A gallery surrounds a round shield of 1,900 mm radius, and its underside is to be closed by panels that slope down toward the shield at 20°. This panel covers half of one side, and seven are needed a year. From the shield's axis, its upper edge is welded under an outer beam at 3,345 mm. One flank meets a bracket on the side's middle line. From 1,500 mm along the side a separate corner piece takes over. At the corner's diagonal the panel meets the neighbouring slope. Cables rise beside the shield and need 70 mm of free gap. The panel carries only itself, indoors, and must fit left or right of the bracket.

It is a cover, so 4 mm S235 is enough, and the panel weighs about 80 kg. Laser cutting gives the curved edge at no extra cost, and the panel stays flat.

The width is 1,500 mm, up to the corner piece. The flank on the middle bracket is 1,462 mm long and the outer one 1,962 mm, where the diagonal begins.

A sloping plane meets a round shield in an ellipse. I replace it by one arc of 1,887 mm radius, which is exact at the middle and at the diagonal and less than 4 mm off between them. That hardly touches the 70 mm cable gap. With no bends or countersinks, the same panel is turned over for the other side of the bracket, so one cutting program makes all seven.

The part in FreeCAD (millimetres):

```python
"""Lower soffit."""

import FreeCAD as App
import Part
from FreeCAD import Vector
from math import cos, radians, sin, sqrt

ROOT_GAP = 0.2  # where pieces that lean or slip into each other are welded
SHIELD_R = 1900
BAY = 1110
POST = 60
GALLERY = 3 * BAY + POST / 2  # half the width; one more bay overhangs at one end
SOFFIT_SLOPE, SOFFIT_T, SOFFIT_EDGE, SOFFIT_W = radians(20), 4, GALLERY - 15, 1500


HIP = SOFFIT_EDGE - SOFFIT_T / 2 * sin(SOFFIT_SLOPE) - ROOT_GAP
CABLE_GAP = 70  # between the lower gallery and the shield


def downslope(y):
    return (HIP - y) / cos(SOFFIT_SLOPE)


def soffit(hub):
    """A strip from the outer beam down toward the shield, cut to an arc that meets the radius hub about the shield's axis at the middle and at the diagonal.

    The origin is on the upper edge at the side's middle line; x runs along the side and y down the slope."""
    hip, near = hub / sqrt(2), downslope(hub)
    sag = downslope(hip) - near
    r = (hip**2 + sag**2) / (2 * sag)
    corners = [(0, 0), (SOFFIT_W, 0), (SOFFIT_W, downslope(SOFFIT_W)), (0, downslope(0))]
    points = [Vector(x, y, -SOFFIT_T / 2) for x, y in corners]
    strip = Part.Face(Part.makePolygon(points + points[:1])).extrude(Vector(0, 0, SOFFIT_T))
    return strip.cut(Part.makeCylinder(r, 2 * SOFFIT_T, Vector(0, near + r, -SOFFIT_T)))


result = soffit(SHIELD_R + CABLE_GAP)
Part.show(result)
```
